When a drone's arm is latched, a painted aluminium cam presses on the arm's root casting. A replaceable bearing piece goes between them.

Datum: the casting's flat seat, x = 0, with x toward the cam; z along the cam's axis; y = 0 at that axis, positive toward the arm's middle.

- Seat: y from -5.6 to 16.2, z ±21, with one M3 thread at y = 10.9, z = 0.
- Cam: radius 12, axis at x = 15. It is slotted in the middle, and bears from about 8 to 21 mm either side.
- A 6 mm bolt passes along x at y = 1.4, and swings out toward -y when the latch opens.
- Load: 4.2 kN toward the seat, held for hours.
- As it opens, the cam turns about 50°, the first 30° or so under load, then lifts away. Shut, it must not slide off toward -y.
- Dusty, wet, never greased.
- 80,000 a year, plus spares.

Aluminium on aluminium would gall here without grease, so the cheap piece is made to wear. I injection mould it in glass-filled nylon, which slides dry and can be replaced with one screw. Its glass also scours soft aluminium, the more so with dust, so the cam will lose its paint there and wear too; how fast is to be tested.

Seat and cam leave 3 mm under the cam. I wrap the nylon slightly round it, in a groove of radius 12.02. The contact is about 10 mm wide over 25 mm of length, so 4.2 kN gives about 17 MPa. Creep under a latch that stays shut for hours is to be tested.

On the outer side the groove ends in a lip 0.9 mm above its bottom. It keeps the shut cam from sliding off, yet is low enough for the cam to lift over it when the lever opens.

A slot at least 7.4 mm wide, open at the outer edge, lets the bolt swing clear. The groove lies in two raised pads, one on each side of the slot, which match the slotted cam. The screw sits on a 2.8 mm plate on the inner side, where the round cam has already risen clear of its head.

CAD program (CadQuery, mm):

```python
"""Cam cradle. The cam's bearing and wear part. Its outer lip keeps the shut cam from sliding off.
The casting's seat lies at x = 17.12 here, and the cam's axis at y = -42.39; directions and z are the brief's."""

from math import cos, radians, sin
import cadquery as cq

JOINT_HALF_W = 26
EYE_AT = (-12, -41)
BARREL_AT = (40, -41)
CAM_R = 12
CAM_THROW = 8
PAST_CENTRE = 10
CAM_HALF = 21
CAM_SLOT = 7.6
CRADLE_T = 3
CAM_AT = (BARREL_AT[0] - CAM_THROW * cos(radians(PAST_CENTRE)), BARREL_AT[1] - CAM_THROW * sin(radians(PAST_CENTRE)))
CAM_SEAT, LUG_END, CRADLE_SCREW = CAM_AT[0] - CAM_R - CRADLE_T, -48, -31.5
BOTH = (-1, 1)


def block(y0, y1, z0, z1, height, radius, draft):
    """A block with rounded corners, rising along x from the seat and narrowing by the draft."""
    outline = cq.Sketch().rect(y1 - y0, abs(z1 - z0)).vertices().fillet(radius)
    return (
        cq.Workplane("YZ", origin=(CAM_SEAT, (y0 + y1) / 2, (z0 + z1) / 2))
        .placeSketch(outline)
        .extrude(height, taper=draft)
    )


lip = CAM_SEAT + CRADLE_T + 0.9
cradle = block(LUG_END, -JOINT_HALF_W - 0.2, -CAM_HALF, CAM_HALF, CRADLE_T - 0.2, 1, 1)
for k in BOTH:
    cradle = cradle.union(block(LUG_END, -34, k * (CAM_SLOT - 1), k * CAM_HALF, CRADLE_T + 1.2, 1, 1))

cam = cq.Workplane("XY").center(*CAM_AT).circle(CAM_R + 0.02).extrude(CAM_HALF, both=True)
lip_relief = (
    cq.Workplane("XY")
    .polyline([(lip, CAM_AT[1]), (lip, LUG_END + 0.8), (lip - 1, LUG_END - 0.2), (30, LUG_END - 0.2), (30, CAM_AT[1])])
    .close()
    .extrude(CAM_HALF, both=True)
)
eye_slot = block(LUG_END - 5, EYE_AT[1] + 4.5, -3.7, 3.7, 6, 2, -1)
screw = cq.Workplane("YZ", origin=(CAM_SEAT, CRADLE_SCREW, 0)).circle(3.4 / 2).extrude(6)

result = cradle.cut(cam).cut(lip_relief).cut(eye_slot).cut(screw)
```
